A frame round the front panel of a bench instrument hides the panel's edge, and is made as two identical halves, upper and lower, that meet at mid-height; 400 halves are needed a year. Taking the panel's centre as datum, the panel is 422 x 150 mm, M3 screws come through it from behind at x = 0 and ±175 mm, 70 mm up, and stand 5 mm proud of its front face, and the heads of two case screws, 8 mm across at x = ±197 mm and 58 mm up, must stay free for a screwdriver. The underside of the case's top is 77.5 mm above the datum, and the frame is handled whenever the instrument is moved.

Each half is a U milled from 12.7 mm 6061 plate and powder coated. The full frame is 430 x 152 mm outside, so it covers the panel's edge by 4 mm at the sides and 1 mm at the top, and stays 1.5 mm below the case's top.

The rails are 12 mm wide. Their inner edges leave 2 mm beside the case screws' heads. The opening's inside corners have a 2.5 mm radius below the bevel, which a 5 mm cutter can reach.

A 9 mm bevel at 45 degrees runs round the opening, and the outer front edge has a 1.5 mm round for the hands. The bevel's corners are sharp mitres, which a pointed 90 degree cutter leaves when its tip climbs along them to the front face. The three M3 threads are 5.8 mm deep for 5 mm of screw. Their drillings still leave 1.3 mm of metal under the bevel, so the front shows no holes.

The threads are symmetrical about the middle, so one half turned through 180 degrees becomes the other. Each end stops 0.2 mm short of mid-height, which keeps the coated ends from pushing against each other.

CAD program (build123d, mm):

```python
"""Bezel half."""

from collections import namedtuple
from math import copysign, radians, tan
from build123d import *

Thread = namedtuple("Thread", "d pitch start end")
POINT = tan(radians(20)) / 2  # length of a 140 degree drill point, in diameters
CASE_W = 430
CASE_H = 152
BEZEL_W, BEZEL_T, BEZEL_BEVEL, BEZEL_CORNER, BEZEL_INNER_R, BEZEL_ROUND, BEZEL_SEAM = 12, 12.7, 9, 4, 2.5, 1.5, 0.4
BEZEL_SCREWS = [(x, CASE_H / 2 - 6) for x in (-175, 0, 175)]
BEZEL_TAP = Thread(3, 0.5, 0, 5.8)


def core(thread):
    return round(thread.d - thread.pitch, 1)


def past(thread, pitches):
    """The z that lies so many pitches beyond a thread's end."""
    return thread.end + pitches * copysign(thread.pitch, thread.end - thread.start)


def turned(z, *steps, on=Plane.XY, mode=Mode.ADD):
    """Revolves, from z on, cylinders (diameter, to z) and cones (diameter, diameter, to z)."""
    points = [(0, z)]
    for *d, to in steps:
        points += [(d[0] / 2, z), (d[-1] / 2, to)]
        z = to
    with BuildSketch(Plane(on.origin, on.x_dir, -on.y_dir)) as section:
        Polygon(*dict.fromkeys(points + [(0, z)]), align=None)
    revolve(section.sketch, Axis(on.origin, on.z_dir), mode=mode)


def bored(z, *steps, on=Plane.XY):
    turned(z, *steps, on=on, mode=Mode.SUBTRACT)


def drilled(d, start, end, on=Plane.XY):
    bored(start, (d, end), (d, 0, end + copysign(POINT * d, end - start)), on=on)


def tapped(thread, on=Plane.XY, blind=True):
    bored(thread.start, (thread.d, thread.end), on=on)
    if blind:
        drilled(core(thread), thread.start, past(thread, 1.6), on)


width, height = CASE_W - 2 * BEZEL_W, CASE_H - 2 * BEZEL_W
with BuildPart() as bezel:
    with BuildSketch():
        RectangleRounded(CASE_W, CASE_H, BEZEL_CORNER)
    extrude(amount=BEZEL_T)
    fillet(bezel.edges().group_by(Axis.Z)[-1], BEZEL_ROUND)
    with BuildSketch():
        RectangleRounded(width, height, BEZEL_INNER_R)
    extrude(amount=BEZEL_T, mode=Mode.SUBTRACT)
    with BuildSketch(Plane.XY.offset(BEZEL_T)):
        Rectangle(width + 2 * BEZEL_BEVEL, height + 2 * BEZEL_BEVEL)
    extrude(amount=-BEZEL_T, taper=45, mode=Mode.SUBTRACT)
    split(bisect_by=Plane.ZX.offset(BEZEL_SEAM / 2))
    for place in BEZEL_SCREWS:
        tapped(BEZEL_TAP, Plane(place))

result = bezel.part
```
